Under each corner of a 450 kg furnace cabinet, a part must carry a levelling foot with an M16 stem and pass its load into the frame. Measured from the cabinet's outer corner, the post covers 40 x 40 mm, has a 6 mm outer corner radius and an M8 thread 22 mm deep at (20, 20); two rails 40 mm wide run on from it along x and y, level with the post's end, each with a slot for M8 nuts along its middle, and the foot's axis is at (60, 60). On an uneven floor two diagonal feet may carry everything, 450 × 9.81 / 2 = 2200 N each; the cabinet stands indoors, and 80 of these parts are needed a year.

The foot stands inside the corner, under neither post nor rail, so the plate has to bridge from one rail to the other. I make it 100 mm long on both sides. It then touches the rails as far as (100, 40) and (40, 100), and the foot lies inside the line between these points. Its load presses the plate against the frame and does not pull on the screws.

That bridge spans 85 mm. Beside the M16 hole, 40 mm of width is left between the rails' inner corner and the cut edge, so 10 mm steel sees 2200 × 85 / 4 / (40 × 10² / 6) = 70 MPa, well under S235's yield. The same 10 mm gives the M16 thread five turns.

Three M8 countersunk holes, at (20, 20), (80, 20) and (20, 80), reach the post's thread and both slots. The blank is laser-cut, then drilled, countersunk, tapped and zinc plated. Its outer corner follows the post's 6 mm radius.

CAD program (FreeCAD, mm):

```python
"""Foot plate."""

import FreeCAD as App
import Part
from FreeCAD import Vector

POST_R = 6
FOOT_PLATE, FOOT_PLATE_T, FOOT_IN, FOOT_THREAD = 100, 10, 60, 16
FOOT_PLATE_HOLES = [(20, 20, 0), (80, 20, 0), (20, 80, 0)]
CLEAR = {3: 3.4, 4: 4.5, 5: 5.5, 6: 6.6, 8: 9}

side = FOOT_PLATE
points = [(0, 0), (side, 0), (side, FOOT_IN), (FOOT_IN, side), (0, side)]
wire = Part.makePolygon([Vector(x, y, 0) for x, y in points + points[:1]])
plate = Part.Face(wire).extrude(Vector(0, 0, FOOT_PLATE_T))

# Round the upright edges: POST_R at the origin, 2 at the other corners
upright = [e for e in plate.Edges if abs(e.CenterOfMass.z - FOOT_PLATE_T / 2) < 0.01]
plate = plate.makeFillet(2, [e for e in upright if e.CenterOfMass.x + e.CenterOfMass.y > 1])
plate = plate.makeFillet(POST_R, [e for e in plate.Edges if e.CenterOfMass.x + e.CenterOfMass.y < 0.01])

plate = plate.cut(Part.makeCylinder(FOOT_THREAD / 2, FOOT_PLATE_T, Vector(FOOT_IN, FOOT_IN, 0)))

# Countersunk from below, 90 degrees
sink_r = 1.12 * 8
for p in FOOT_PLATE_HOLES:
    plate = plate.cut(Part.makeCylinder(CLEAR[8] / 2, FOOT_PLATE_T, Vector(*p)))
    plate = plate.cut(Part.makeCone(sink_r, 0, sink_r, Vector(*p)))

result = plate
Part.show(result)
```
